A small gearmotor flips boxes of food by a steel lever. This part joins the lever to the motor's shaft.

Distances in mm, out from the front face of the motor's housing:
- Shaft: 8 in diameter, with two flats 6 apart that begin at shoulders at 1.2 and run to the shaft's end at 7.7.
- The lever's plate, stainless 304 and 20 wide, has its back face at 8. It is joined to the part permanently.
- A bush flange, 13 in diameter, stands 1 proud of the housing. Round it lies an O-ring 13 × 1.5 that needs a flat, smooth face to run on.
- A magnet of 6 diameter sits on the lever, 19.5 from the axis.

Peak torque is 2 N m, in both directions. Lever and part must come off the shaft for service. Splashes and wet cleaning; 600 a year.

Shoulder and lever set the thickness: 8 − 1.2 = 6.8 mm. The inner face then squeezes the 1.5 mm O-ring to 1.2 mm and seals the gap between housing and disc. Water has two more ways to the shaft, inside that ring: the M4 hole, which opens into the bore, and the joint between disc and lever. So the screw goes in with removable thread sealant, and the weld runs all round the joint; under the lever it lies within the rim's chamfer, clear of the magnet.

The torque goes through a broached bore with two flats. At 2 N m the pressure on them peaks near 67 MPa, which 304 carries. A set screw alone would have to hold 2/0.004 = 500 N by friction at the shaft's surface. So the M4 screw, square on a flat, only keeps the disc from sliding off, and it releases the lever for service.

The diameter of 31 mm reaches well past the 20 mm lever. That leaves room for weld along the lever's edges, and 1 mm to the magnet.

I take 304 because it welds soundly to the lever. The disc is turned from bar, with 0.8 mm chamfers on both rims.

The model, in CadQuery:

```python
"""Tipper disc. Two flats take the torque, and their shoulders place it; the set screw only keeps it on.
z = 0 is the face on the lever, 8 out from the housing, and z points to the housing. DISC_Y counts from another origin, with the housing's front face at 20."""

import cadquery as cq

FLATS_PLAY = 0.05
DISC_D, DISC_Y, TIP_SHAFT, TIP_FLATS = 31, (12, 18.8), 8, 6


def two_flats(d, across, height):
    return (
        cq.Workplane("XY")
        .circle(d / 2)
        .extrude(height)
        .intersect(cq.Workplane("XY").rect(across, 2 * d).extrude(height))
    )


DISC_T = DISC_Y[1] - DISC_Y[0]

disc = cq.Workplane("XY").circle(DISC_D / 2).extrude(DISC_T).edges("%CIRCLE").chamfer(0.8)
set_screw = cq.Workplane("YZ").center(0, DISC_T / 2).circle(4 / 2).extrude(-DISC_D)

result = disc.cut(two_flats(TIP_SHAFT + FLATS_PLAY, TIP_FLATS + FLATS_PLAY, DISC_T)).cut(set_screw)
```
